A hardened, ground stem of 12.94 mm slides 7 mm up and down through a brass disc, and this part guides it there. The disc offers a 15 mm hole, 2.5 mm long, that opens downward into a spring pocket; the spring leaves a space 17.2 mm across round the hole. Jaw forces on the stem nearly cancel, but allow 300 N sideways if one jaw runs unloaded. It works greased at 5 to 80 °C, and 300 are needed a year.

Length is what the disc lacks: 2.5 mm is short for a 13 mm stem. I add a 1 mm flange in the spring pocket, so the bush is 3.5 mm long overall. The flange also stops it at the right depth when it is pressed in from below. At 16.6 mm across, it clears the spring by 0.3 mm all round.

Less the bore's chamfers, 3 mm of length bears: 300 / (13 × 3) = 8 MPa, which greased phosphor bronze takes.

The outside is 15.04 mm, for 0.04 mm of press. I expect the 1 mm wall to close in by 0.03 mm, so the bore is turned to 13.03 mm and ends at 13.00, with 0.06 mm of play on the stem. Seat, flange and bore are cut in one chucking.

CAD program (CadQuery, mm):

```python
"""Stem bush."""

import cadquery as cq

EJECT = 5
LIFT = 7  # stroke of the stem
EDGE, BREAK = 0.3, 0.2  # lead-in chamfer, edge break
PRESS = 0.04  # interference of the bush in the disc
BASE_T = 2
DISC_H = 5.5
DISC_SKIRT = 4.5
POCKET_DEPTH = 3
WALL_H = 4.5
WALL_CUP_DEPTH = 0.5
EJECTOR_H = 9.5
SPREADER_H = 8
STEM_FIT = 13
CLOSE_IN = 0.03  # a bush's bore shrinks so much as it is pressed in
STEM_BUSH_BORE = STEM_FIT + CLOSE_IN
STEM_BUSH_D, FLANGE_D, FLANGE_T = 15, 16.6, 1
EJECTOR_Z = BASE_T
ROOF_Z = EJECTOR_Z + EJECTOR_H + EJECT
WALL_Z = ROOF_Z - WALL_CUP_DEPTH
SPREADER_Z = WALL_Z + WALL_H
CONE_Z = SPREADER_Z + SPREADER_H
DISC_Z = CONE_Z + LIFT + DISC_SKIRT
STEM_BUSH_Z = DISC_Z + POCKET_DEPTH - FLANGE_T
STEM_BUSH_L = DISC_Z + DISC_H - STEM_BUSH_Z

d = STEM_BUSH_D + PRESS
bush = (
    cq.Workplane("XY")
    .circle(FLANGE_D / 2)
    .extrude(FLANGE_T)
    .faces(">Z")
    .edges()
    .chamfer(BREAK)
    .union(cq.Workplane("XY").circle(d / 2).extrude(STEM_BUSH_L))
    .faces(">Z")
    .workplane()
    .hole(STEM_BUSH_BORE)
)
bush = bush.faces(">Z").edges().chamfer(EDGE)
bush = bush.faces("<Z").edges(cq.selectors.RadiusNthSelector(0)).chamfer(BREAK)

result = bush
```
